On a tracked mower, each end of a sliding wheel axle is held against a 4 mm steel plate by an M10 screw that passes through an 11 mm wide slot. This part sits between the screw's 16 mm head and the plate, and a second M10 screw pushes on its side to tension the track. The pushing screw runs parallel to the plate, 10 mm from its face, and points at the axle's centre. Its fixed nut ends 50 mm from the axle's working position, and the axle must slide 30.5 mm toward it to free the track. The push reaches about 1.8 kN. Mud and water reach the part, and 6,400 are needed a year.

This part is both a thick washer and a stop for the pushing screw. A plain round sleeve does both and can be fitted at any angle, with no flat to line up.

The length is 20 mm, so the pushing screw meets it at mid-length and does not tilt it. The 28 mm outside diameter spans the 11 mm slot with 8 mm of bearing on each side, inside the chamfer. With the axle fully in, it still clears the nut by 5.5 mm. The 10.5 mm bore passes the M10 screw.

At 6,400 a year the sleeve is turned from free-cutting 11SMnPb30 bar, which breaks into short chips and suits unattended lathes. The 1.8 kN push is small for so thick a wall. All edges have 0.5 mm chamfers, and zinc plating protects it from the wet.

The part in FreeCAD (millimetres):

```python
"""Adjuster bush."""

import FreeCAD as App
import Part
from FreeCAD import Vector

EDGE = 0.5  # lead-in on turned edges
ADJUSTER_D, ADJUSTER_L, ADJUSTER_BORE = 28, 20, 10.5


def sleeve_profile(bore, d, length):
    return [(bore / 2 + EDGE, 0), (d / 2 - EDGE, 0), (d / 2, EDGE), (d / 2, length - EDGE), (d / 2 - EDGE, length),
            (bore / 2 + EDGE, length), (bore / 2, length - EDGE), (bore / 2, EDGE)]


profile = sleeve_profile(ADJUSTER_BORE, ADJUSTER_D, ADJUSTER_L)

points = [Vector(x, 0, z) for x, z in profile]
face = Part.Face(Part.makePolygon(points + points[:1]))
result = face.revolve(Vector(0, 0, 0), Vector(0, 0, 1), 360)

Part.show(result)
```
